Design the piece that keeps two ball bearings in the housing of a robot's shoulder.

- Housing: end face 58 mm across, four M3 threads on a 49 mm circle. The bearing lies flush with this face.
- Bearing 20 × 37 × 9: the outer ring's face runs from 32.8 to 37 mm diameter. The seal and the turning inner ring lie inside that and must not be touched.
- A circlip on the 20 mm shaft lies just outside the bearing, 1.2 mm thick, its lugs sweeping 27 mm diameter.
- A ring-shaped encoder, 58 mm across and 9 mm thick, sits on the other side and uses the same four screws.
- Load: a push on the arm toward the body, taken as 100 N along the shaft.
- Indoors, 200 a year.

This is a flat ring, so it is laser-cut from 2.28 mm S235 and zinc-plated; turning it would add nothing.

The bore decides whether it works. It has to be larger than 32.8 mm to stay off the seal and smaller than 37 mm to hold the outer ring. At 34 mm it overlaps the ring by 1.5 mm all round, and clears the circlip's lugs by 3.5 mm.

The sheet is thicker than the 1.2 mm circlip, so the clip turns inside the bore and the encoder can lie flat on the cap. The outside follows the housing at 58 mm. Four 3.4 mm holes on the 49 mm circle let the encoder's screws pass through into the housing, so one set of screws clamps both.

The model, in CadQuery:

```python
"""Shoulder bearing cap. z = 0 is the face with which the housing sits on the shoulder plate; the cap lies on the end face at z = -40, and its encoder side faces -z."""

import cadquery as cq

T23 = 2.28
CLEAR = {3: 3.4, 4: 4.5, 5: 5.5, 6: 6.6, 8: 9}  # ISO 273
HOUSING_L = 40
DRIVE = {  # bearing (bore, outside, width); shaft (bore, gear seat, head, bolt circle, top); housing (outside, bolt circle); cap (its bore, clear of the circlip's lugs); motor (d, length, shaft, flat, thread depth, boss, bolt circle)
    "shoulder": dict(bearing=(20, 37, 9), shaft=(14, 25, 44, 35, 41), housing=(58, 49), cap=34, motor=(36, 110.5, 8, 7, 7, 22, 28)),
    "neck": dict(bearing=(30, 42, 7), shaft=(20, 34, 54, 44, 90), housing=(64, 55), cap=40, motor=(28, 71, 6, 5.5, 5, 16, 22))}
kind = "shoulder"

cap = (
    cq.Workplane("XY")
    .workplane(offset=-HOUSING_L)
    .circle(DRIVE[kind]["housing"][0] / 2)
    .circle(DRIVE[kind]["cap"] / 2)
    .polarArray(DRIVE[kind]["housing"][1] / 2, 45, 360, 4)
    .circle(CLEAR[3] / 2)
    .extrude(-T23)
)

result = cap
```
